One of two arms that carry a robot's lifting brush head; this one also holds the brush motor. Datum: the hinge axis. Sizes in mm, forward and up.

- Hinge: two flanged bushes, 14 outside, flanges 1 thick, in a clevis slot 12.8 wide whose floor is 14 from the axis.
- Head: a flat back face 111 forward, from 41 below to 21 above the axis. Just ahead of it a beam has 5.5 holes 33 and 9 below the axis.
- Motor shaft axis: 114 forward, 61 up, parallel to the hinge. The gearbox has a 25 pilot 2 long and four M4 threads on a 35 circle.
- On the opposite face sits a bearing housing with a 25 spigot 4 long, on the same screws. The shaft's other bearing is 247 away.
- A sloping hood passes 30 from the shaft axis.
- Loads: 375 N at the hinge, 7 N m from the motor.
- Outdoors. 200 a year.

All the interfaces lie in one plane or on its edge, so this is a plate. I laser cut it from 10 mm 6061. With two 1 mm flanges that fills 12 of the clevis's 12.8 mm. The bushes are pressed in, and a laser-cut hole is too rough to hold them, so their 14 mm hole is cut undersize and reamed to H7.

The shaft's far bearing is 247 mm away, so a small tilt here becomes a large offset there. The foot that meets the head is therefore milled square after cutting. Two M5 threads go 17 mm into its edge, in line with the beam's holes.

One 25 mm bore is reamed right through. The gearbox's pilot enters it by 2 mm from one side and the housing's spigot by 4 mm from the other, so both share one axis. Four 4.5 mm holes pass their common screws.

The hinge end has a 13 mm radius, 1 mm clear of the clevis's floor. Round the shaft the radius is 23 mm, 7 mm clear of the hood. A 34 mm hole between the two takes out weight.

CAD program (CadQuery, mm):

```python
"""Motor arm. Forward is -x and up is +y; the hinge axis is at (-294, 175). The bearing housing sits on the face z = 0."""

import math
import cadquery as cq

CLEAR = {3: 3.4, 4: 4.5, 5: 5.5, 6: 6.6, 8: 9}  # clearance holes by thread
BEAM_TAP = 17
TUB_Y = 276
PIVOT_OUT = 18
PIVOT = (-TUB_Y - PIVOT_OUT, 175)
BRACKET_R = 14
BUSH_SEAT = 14
ARM = 10
HOOD_LINE = [(-541, 159), (-571, 244), (-497, 266), (-405, 196), (-405, 134)]  # the hood's outside
HOOD_BACK, HOOD_BOTTOM = HOOD_LINE[-1]
BEAM_HEIGHT = 40
BEAM_Z = HOOD_BOTTOM + BEAM_HEIGHT / 2
BEAM_ROWS = (BEAM_Z - 12, BEAM_Z + 12)
EAR_R = 25
TAIL = 26
JACKSHAFT = (-408, 236)
MOTOR_PCD = 35
MOTOR_PILOT = 25


def polar(centre, radius, angle):
    return (centre[0] + radius * math.cos(math.radians(angle)), centre[1] + radius * math.sin(math.radians(angle)))


def heading(a, b):
    return math.degrees(math.atan2(b[1] - a[1], b[0] - a[0]))


def circle_of(centre, pcd, count, start=0):
    return [polar(centre, pcd / 2, start + 360 * k / count) for k in range(count)]


def loop_round(wheels):
    """The line that a string takes, anticlockwise, round wheels (x, y, radius)."""
    straights = []
    for a, b in zip(wheels, wheels[1:] + wheels[:1]):
        way = heading(a, b) - math.degrees(math.asin((b[2] - a[2]) / math.dist(a[:2], b[:2])))
        straights.append((polar(a, a[2], way - 90), polar(b, b[2], way - 90)))
    line = cq.Workplane("XY").moveTo(*straights[0][0])
    for (_, end), (onward, _) in zip(straights, straights[1:] + straights[:1]):
        line = line.lineTo(*end)
        if math.dist(end, onward) > 1e-6:
            line = line.tangentArcPoint(onward, relative=False)
    return line.close()


MOTOR_HOLES = circle_of(JACKSHAFT, MOTOR_PCD, 4, 45)
SHOULDER = (HOOD_BACK, HOOD_LINE[3][1] + 2)  # where a plate leaves the hood's back


def beam_taps():
    return (
        cq.Workplane("YZ", origin=(HOOD_BACK, 0, ARM / 2))
        .pushPoints([(z, 0) for z in BEAM_ROWS])
        .circle(5 / 2)
        .extrude(BEAM_TAP)
    )


def arm_outline():
    return loop_round([
        (HOOD_BACK, HOOD_BOTTOM, 0),
        (HOOD_BACK + TAIL - 6, HOOD_BOTTOM + 10, 10),
        (*PIVOT, BRACKET_R - 1),
        (-320, 221, 10),
        (*JACKSHAFT, EAR_R - 2),
        (*SHOULDER, 0),
    ])


def make_motor_arm():
    return (
        arm_outline()
        .extrude(ARM)
        .pushPoints([PIVOT]).circle(BUSH_SEAT / 2).cutThruAll()
        .pushPoints([(-352, 196)]).circle(34 / 2).cutThruAll()
        .pushPoints([JACKSHAFT]).circle(MOTOR_PILOT / 2).cutThruAll()
        .pushPoints(MOTOR_HOLES).circle(CLEAR[4] / 2).cutThruAll()
        .cut(beam_taps())
    )


result = make_motor_arm()
```
